A screw cap closes the lower end of a drone's spray fitting. Loosened a turn, it lets air out of the line; tightened by hand, it must hold 6 bar. Please design the seal inside it.

The cap has a flat floor, 16.5 mm across. Its M18 x 1.5 thread starts 2.4 mm above that floor. The fitting's end is a flat ring, 11.4 mm inside and 16 mm outside. The seal must stay in the cap when it comes off in the field. It touches pesticides and wash water. We use 4,000 a year.

The cap is blind, so the seal needs no hole: a plain disc covers the fitting's whole end and is easily cut from sheet on a steel-rule die.

EPDM suits water-based sprays. The disc is 17 mm across, 0.5 mm more than the cap's floor, so it grips there and stays in when the cap is off.

It is 3 mm thick. Squeezed by 15% it measures 2.55 mm, so the fitting's end stays 0.15 mm short of the thread's inner end. That squeeze of 0.45 mm takes a third of a turn, which a hand can feel. At 6 bar the liquid pushes on the cap with 0.6 x 102 mm² = 61 N, which the thread carries.

The model, in CadQuery:

```python
"""Bleed seal."""

import cadquery as cq

NOZZLE_THREAD = 18
NOZZLE_PITCH = 1.5
SEAL_T = 3

outside = NOZZLE_THREAD - NOZZLE_PITCH + 0.5

seal = cq.Workplane("XY").circle(outside / 2).extrude(SEAL_T)

result = seal
```
